The screw caps on a crop sprayer's tank need a seal against the filler neck.

- Neck: polyethylene, 80 mm outside, 62 mm mouth. Its top is flat between 62 and 71 mm diameter and rounded outside that.
- Cap: polypropylene. Its thread has a lead of 5 mm and no stop, so only the seal stops it. It is drawn with its flat ceiling 1.7 mm above the neck. An 83 mm groove lies under the ceiling, above a threaded bore of 80.6 mm.
- The seal must stay in the cap when the cap is off, and be replaceable by hand.
- It meets pesticides, solvents and liquid fertiliser, and is opened at every filling.
- The liquid only sloshes; there is no pressure.
- 800 a year.

The solvents in pesticides swell common rubbers, so the material is FKM. A flat ring suits the flat neck, and it is cut from sheet, with no mould.

It seals on the 4.5 mm wide flat of the neck, which has 940 mm². At the drawn gap of 1.7 mm, sheet of 2 mm is squeezed by 0.3 mm, or 15%, and that is more than a hand easily gives. Solid FKM of 70 Shore A, with a modulus of about 5.5 MPa, then presses back with at least 0.15 × 5.5 × 940 = 780 N. With friction of 0.2 on the thread, at 41 mm radius, and on the seal, at 33 mm, closing takes 780 × (5 / 2π + 0.2 × 41 + 0.2 × 33) = 12 N m; a hand easily gives about 5 N m.

So the cap stops sooner, at about 320 N and a squeeze of at most 0.12 mm, or 6%. That still presses the ring on with 0.34 MPa, against the few kPa of a sloshing liquid, but it takes up little unevenness. Cap and neck also grip the ring's faces, which can make a strip this wide and thin about 2.4 times as stiff, and then the squeeze is only 0.05 mm. So the sheet must be softer FKM, of 50 Shore A, with a modulus of about 2.5 MPa. The same 0.34 MPa squeezes it by at most 0.34 / 2.5 = 14%, or 0.27 mm, and by 0.27 / 2.4 = 0.11 mm where its faces are gripped. The neck's flat must still be true to 0.1 mm, and is faced if it comes from the mould worse than that.

The outside is 83 mm. That fills the groove and overlaps the 80.6 mm bore by 1.2 mm all round, so the ring snaps in and stays with the cap, yet can be picked out. The inside is 60 mm, 1 mm inward of the neck's mouth, so the whole flat is covered even when the ring sits a little off centre.

The model, in CadQuery:

```python
"""Cap gasket."""

import cadquery as cq

FILL_D = 80
FILL_MOUTH = 62

GASKET_T = 2
GASKET_RIM = 1.5  # each gasket stands out beyond its neck, into a groove that keeps it in its cap

result = (
    cq.Workplane("XY")
    .circle(FILL_D / 2 + GASKET_RIM)
    .circle(FILL_MOUTH / 2 - 1)
    .extrude(GASKET_T)
)
```
